This board closes the left of a small pendulum wall clock and flanks the pendulum below. Heights are from the hands' axis, depths from the backboard's front face.

1. Its outer face stands 85 mm left of the centre line. Its rear edge sits on a 9 mm plywood backboard, which may be drilled.
2. A top board, 10 mm thick and 72 mm deep, lies 78 to 88 mm above the axis. Its end stops 4 mm short of the outer face.
3. A square-ended rail, 10 mm thick, is centred 83 mm below the axis, from depth 50 to 72. Its end stops at the same place.
4. These two carry a dial of under 0.5 kg at depth 72.
5. The bob, at depth 25.5 to 33.5 and 160 to 188 mm down, must be visible from the side.
6. The board must end above the backboard's shoulder, 250 mm down.
7. Kitchen damp; white painted case; 20,000 a year.

The two cross boards have to be located as well as held, so I let them into the side. Beech 7 mm thick takes housings 3 mm deep and keeps 4 mm behind them. The outline and housings are routed from sheet, then painted. A router leaves round corners, and the rail's end is square, so its housing runs 24 mm back from the front edge: the 2 mm radii lie behind the rail.

The front edge stays at full depth down to 118 mm below the axis. There the board arches back to 26.5 mm, narrows to 23.5 mm at 175 mm down, and curves away to 3 mm at its tip, 237 mm down. At the bob it is less than 25 mm deep, so the bob shows in front of it.

Glue holds the rear edge, helped by three 2 mm screws from behind. Their pilots are 1.4 mm across and 12 mm deep, at heights 50, -50 and -150. A 2 mm screw leaves 2.5 mm of wood on each side.

The part in OpenSCAD (millimetres):

```openscad
// Left side.

$fn = 96;

TOP = 88;
SIDE_T = 7;
CASE_DEPTH = 72;
CHEEK_END = -118;
TAIL_END = -237;
TAIL_ARCH = [[53, CHEEK_END], [40, -107.5], [26.5, -121]];
TAIL_CURVE = [[23.5, -175], [11, -219], [3, TAIL_END]];
// top board and rail, housed in the sides
CROSS_T = 10;
HOUSING = 3;
RAIL_DEPTH = 22;
ROUTER_R = 2;
CROSS_Y = TOP - CROSS_T / 2;
THIN_PILOT = 1.4;
THIN_DEPTH = 12;
SIDE_SCREW_Y = [50, -50, -150];

EPS = 0.01;

function heading(p, q) = atan2(q.y - p.y, q.x - p.x);
function wrap(a) = (a + 540) % 360 - 180;

// Points of the arc that leaves p at angle dir and ends at q, without p itself.
function tangent_arc(p, dir, q, steps = $fn / 2) =
    let (half = wrap(heading(p, q) - dir), d = norm(q - p) / sin(half))
    [for (i = [1:steps])
        let (a = half * i / steps)
        p + d * sin(a) * [cos(dir + a), sin(dir + a)]];

// Angle at which that arc arrives at q.
function end_heading(p, dir, q) = dir + 2 * wrap(heading(p, q) - dir);

// Angle at which the arc from a through b to c leaves a.
function start_heading(a, b, c) =
    heading(a, c) - wrap(heading(b, c) - heading(a, b));

module side_profile() {
    arch_dir = start_heading(TAIL_ARCH[0], TAIL_ARCH[1], TAIL_ARCH[2]);
    upper_dir = heading(TAIL_ARCH[2], TAIL_CURVE[0]);
    lower_dir = end_heading(TAIL_CURVE[0], upper_dir, TAIL_CURVE[1]);

    polygon(concat(
        [
            [0, TAIL_END],
            [0, TOP],
            [CASE_DEPTH, TOP],
            [CASE_DEPTH, CHEEK_END],
            TAIL_ARCH[0]
        ],
        tangent_arc(TAIL_ARCH[0], arch_dir, TAIL_ARCH[2]),
        [TAIL_CURVE[0]],
        tangent_arc(TAIL_CURVE[0], upper_dir, TAIL_CURVE[1]),
        tangent_arc(TAIL_CURVE[1], lower_dir, TAIL_CURVE[2])
    ));
}

module top_housing() {
    translate([-EPS, TOP - CROSS_T, SIDE_T - HOUSING])
        cube([CASE_DEPTH + 2 * EPS, CROSS_T + EPS, HOUSING + EPS]);
}

module rail_housing() {
    translate([CASE_DEPTH, -CROSS_Y, SIDE_T - HOUSING])
        linear_extrude(HOUSING + EPS)
            offset(r = ROUTER_R)
                square([2 * RAIL_DEPTH, CROSS_T - 2 * ROUTER_R], center = true);
}

module pilots() {
    for (y = SIDE_SCREW_Y)
        translate([-EPS, y, SIDE_T / 2])
            rotate([0, 90, 0])
                cylinder(h = THIN_DEPTH + EPS, d = THIN_PILOT);
}

// x runs forward from the backboard, z from the outer face inward.
module side_board() {
    difference() {
        linear_extrude(SIDE_T) side_profile();
        top_housing();
        rail_housing();
        pilots();
    }
}

mirror([0, 0, 1]) side_board();
```
